Datum: the machine's middle (x), its front (y = 0, positive to the rear) and the floor (z).

- Carries the two ball slides of a keyboard tray; 150 a year.
- It rests on a frame bar with its top at z = 787, from y = 129 to 169. M5 threads at x = -380, -250 and -120, y = 153, and at x = -22, y = 142 and 164.
- The slides are screwed on from above with M4 at x = -435 and -70, y = 20, 110 and 200.
- Neighbouring panels end at x = -499 and -6. A frame post fills x = -530 to -480 from y = 128 back.
- Tray out: 5.5 kg with its middle at y = -85, and hands press with 100 N at y = -190.

The tray hangs far in front of the bar, so bending sets the thickness. At the bar's front edge the hands give 100 × 0.319 = 32 N·m and the tray 54 × 0.214 = 11.5. The plate is 449 wide there, and at 3 mm its section modulus is 674 mm³: 64 MPa, if the slides help nothing. That is safe for DC01. How far the tray droops remains to be tested.

I cut it by laser and fold one edge. At the front it fills the bay from x = -497 to -7, with 1 to 2 mm to the panels. Behind y = 126 its left side steps in to x = -456, clear of the post. The rear edge is turned down 16 mm, to stiffen the part behind the bar, where the slides pull upward.

Six clinch nuts sit in the underside for the slides, so the screws go in from above. Two 4 mm holes take a cable tie.

CAD program (CadQuery, mm):

```python
"""Deck."""

import cadquery as cq


def grid(across, along):
    return [(a, b) for a in across for b in along]


def both(size, about=0):
    return (about - size, about + size)


def row(count, pitch, about=0):
    return [about + (k - (count - 1) / 2) * pitch for k in range(count)]


CLEARANCE = {2: 2.4, 2.5: 2.9, 3: 3.4, 4: 4.5, 5: 5.5, 6: 6.6, 8: 9, 10: 11}
CLINCH_HOLE = 5.4
SLIDE_HOLES = (20, 110, 200)
TUBE = 50
FRAME_FRONT = 128
FRAME_REAR = 1288
FLOOR_RAILS = (FRAME_FRONT + TUBE / 2, 590, FRAME_REAR - TUBE / 2)
DECK_BAR_TOP = 787
DECK_SCREWS, STAY_SCREWS = row(3, 130, -250), grid((-22,), both(11, FLOOR_RAILS[0]))
LEDGE_X = 498
APRON_LEFT = -6
APRON_FLOOR = 126
DECK_T, DECK_REAR, DECK_TIE_HOLES = 3, 238, grid(both(4, -128), (224,))
SLIDE_X = (-435, -70)


def deck_nuts():
    return grid(SLIDE_X, SLIDE_HOLES)


top, left, right = DECK_BAR_TOP + DECK_T, 1 - LEDGE_X, APRON_LEFT - 1
bend = 2 * DECK_T  # outer radius
lip = top - 16

# sheet with its rear edge folded down
deck = (
    cq.Workplane("YZ", origin=(left, 0, 0))
    .moveTo(2, top)
    .lineTo(DECK_REAR - bend, top)
    .tangentArcPoint((bend, -bend))
    .lineTo(DECK_REAR, lip)
    .lineTo(DECK_REAR - DECK_T, lip)
    .lineTo(DECK_REAR - DECK_T, top - bend)
    .tangentArcPoint((-DECK_T, DECK_T))
    .lineTo(2, top - DECK_T)
    .close()
    .extrude(right - left)
)

# rear left corner notch
notch = (
    cq.Workplane("XY", origin=(0, 0, lip - 1))
    .moveTo(left - 1, APRON_FLOOR)
    .lineTo(-456, APRON_FLOOR)
    .lineTo(-456, DECK_REAR + 1)
    .lineTo(left - 1, DECK_REAR + 1)
    .close()
    .extrude(top - lip + 2)
)
deck = deck.cut(notch)

deck = (
    deck.copyWorkplane(cq.Workplane("XY", origin=(0, 0, top)))
    .pushPoints(grid(DECK_SCREWS, (FLOOR_RAILS[0],)) + STAY_SCREWS)
    .hole(CLEARANCE[5], DECK_T)
    .pushPoints(deck_nuts())
    .hole(CLINCH_HOLE, DECK_T)
    .pushPoints(DECK_TIE_HOLES)
    .hole(4, DECK_T)
)

result = deck
```
